Background: a mains-powered instrument case has two side rails, a front plate and a rear plate. Two equal covers close its top and bottom, the lower one turned half a turn about the case's long axis. Heights count from that axis.

- Each cover slides in from behind, after the rear plate is fitted.
- Rail grooves: from 43.5 to 44.8 mm high, bottoms 89 mm apart, lips 84 mm apart.
- Length from the front plate to the rear plate's inner face: 151 mm.
- The rear plate is 1.5 mm thick and its edge is 42 mm high. It has an M3 nut at a height of 37.4 mm, 20 mm right of centre seen from behind, and a second one for the lower cover, half a turn about the axis from the first.
- The cover can be touched, so it needs a metal path to the rear plate of 0.1 ohm at most, and must not slide out by itself.
- 400 a year, for indoor use.

One cover for both places means one blank and one fold. It is laser-cut from 1 mm 5052-H32 aluminium, which bends to a 1 mm radius and slides in the 1.3 mm grooves with 0.3 mm to spare. The sheet is 88 mm wide, so it has 0.5 mm on each side and still sits at least 1.5 mm behind the lips if pushed fully across. It is 150 mm long in a space of 151.

A 12 mm wide tab reaches over the rear plate's edge and folds down against its outer face. A 3.4 mm hole, 7.25 mm below the cover's top, meets the M3 nut. That one screw both stops the cover from sliding and earths it. Anodising insulates, so the cover is left as bare aluminium.

The model, in CadQuery:

```python
"""Case cover, as it lies on top of the case.

The origin is the middle of the sheet's top face, 44.65 mm above the case's axis:
x to the right seen from the front, y to the rear, z up.
"""

import cadquery as cq

M3_CLEAR = 3.4
BODY = 92
RAIL_L = 151
REAR_T = 1.5
CASE_COVER_T = 1
RAIL_WALL = 1.5
GROOVE_Y = 43.5
COVER_Y = GROOVE_Y + CASE_COVER_T + 0.15
TAB_X = 20
TAB_Y = 37.4
TAB_W = 12

root, drop = RAIL_L / 2 + REAR_T - CASE_COVER_T, COVER_Y - TAB_Y

cover = (
    cq.Workplane("XY")
    .rect(BODY - 2 * RAIL_WALL - 1, RAIL_L - 1)
    .extrude(-CASE_COVER_T)
    .edges("|Z")
    .fillet(1)
)

# Tab with its bend and leg, folded down at the rear
tab = (
    cq.Workplane("YZ", origin=(-TAB_X - TAB_W / 2, 0, 0))
    .moveTo(0, 0)
    .lineTo(root, 0)
    .tangentArcPoint((2 * CASE_COVER_T, -2 * CASE_COVER_T))
    .line(0, -(drop + 2.5))
    .line(-CASE_COVER_T, 0)
    .line(0, drop + 2.5)
    .tangentArcPoint((-CASE_COVER_T, CASE_COVER_T))
    .lineTo(0, -CASE_COVER_T)
    .close()
    .extrude(TAB_W)
)

screw_hole = (
    cq.Workplane("XZ", origin=(-TAB_X, root, -drop))
    .circle(M3_CLEAR / 2)
    .extrude(-2 * CASE_COVER_T)
)

result = cover.union(tab).cut(screw_hole)
```
